Please draw the wheel that drives the speed brake in a toy's spring motor. It rides on the crankshaft and turns a steel pinion of 10 teeth on a parallel shaft 8 mm away. The brake has to run three times as fast as the cranks. Module is 0.4, pressure angle 20°, and the pinion has a profile shift of +0.25 with tips at 4.96 mm and roots at 3.2 mm.

Your wheel mounts on a spigot on the crankshaft's own pinion: a 3.4 mm circle cut to a 2.9 mm square, 0.97 mm high from its shoulder, whose end is then staked over to a 4 mm head, 0.25 mm thick. The nearest fixed edge is 6.9 mm from the crankshaft's axis.

Torque is at most 4 N·mm, at up to 120 turns a minute, with one drop of oil for life. Yearly need: 30,000.

Three times the speed from a 10-tooth pinion means 30 teeth. The load is slight: 4 N·mm at a 6 mm radius is 0.7 N on a tooth. Brass sheet of 0.5 mm is ample, runs well against a steel pinion, and leaves 0.47 mm of the spigot standing out, which is staked over to clamp it tight.

Bore and teeth are stamped in one stroke. They cannot then drift apart, and the wheel runs true.

The profile is shifted by -0.25 to answer the pinion's +0.25, which keeps the centres at the standard 8 mm. Tips come to 12.6 mm and roots to 10.8 mm. That leaves about 0.1 mm between tip and root on both sides of the mesh, and 0.6 mm to the nearest fixed edge.

The hole is a 3.44 mm circle cut to a 2.94 mm square, 0.04 mm over the spigot. It slips on by hand, and the flats carry the torque.

The model, in FreeCAD:

```python
"""Third wheel."""

import math
import FreeCAD as App
import Part
from FreeCAD import Vector

PLATE = 0.5
CRANKSHAFT_D = 1.8
MODULE = 0.4
PRESSURE_ANGLE = 20
SHIFT = 0.25
BACKLASH = 0.06
THIRD_TEETH = 30
SPIGOT = 1.6
SPIGOT_FLATS = 1.1


def polar(radius, angle):
    return Vector(radius * math.cos(math.radians(angle)), radius * math.sin(math.radians(angle)), 0)


def flatted(diameter, across):
    """A circle cut to a square."""
    square = Part.makeBox(across, across, PLATE, Vector(-across / 2, -across / 2, 0))
    return Part.makeCylinder(diameter / 2, PLATE).common(square)


def gear_outline(teeth, shift, addendum=1):
    """Involute teeth with round roots, the first on +X."""
    pitch_r, pressure = MODULE * teeth / 2, math.radians(PRESSURE_ANGLE)
    base = pitch_r * math.cos(pressure)
    root = pitch_r + MODULE * (shift - 1.25)
    tip = pitch_r + MODULE * (shift + addendum)

    def involute(r):
        a = math.acos(min(base / r, 1))
        return math.tan(a) - a

    def half(r):
        thickness = MODULE * (math.pi / 2 + 2 * shift * math.tan(pressure)) - BACKLASH
        return math.degrees(thickness / (2 * pitch_r) + involute(pitch_r) - involute(r))

    middle = (base + tip) / 2
    edges = []
    for k in range(teeth):
        at = 360 * k / teeth
        rising = [polar(r, at - half(r)) for r in (base, middle, tip)]
        falling = [polar(r, at + half(r)) for r in (tip, middle, base)]
        next_tooth = polar(base, at + 360 / teeth - half(base))
        edges += [
            Part.Arc(*rising).toShape(),
            Part.LineSegment(rising[-1], falling[0]).toShape(),
            Part.Arc(*falling).toShape(),
            Part.Arc(falling[-1], polar(root, at + 180 / teeth), next_tooth).toShape(),
        ]
    return Part.Face(Part.Wire(edges))


def wheel_hole(shaft):
    return flatted(shaft + SPIGOT + 0.04, shaft + SPIGOT_FLATS + 0.04)


wheel = gear_outline(THIRD_TEETH, -SHIFT).extrude(Vector(0, 0, PLATE))
wheel = wheel.cut(wheel_hole(CRANKSHAFT_D))

result = wheel
Part.show(result)
```
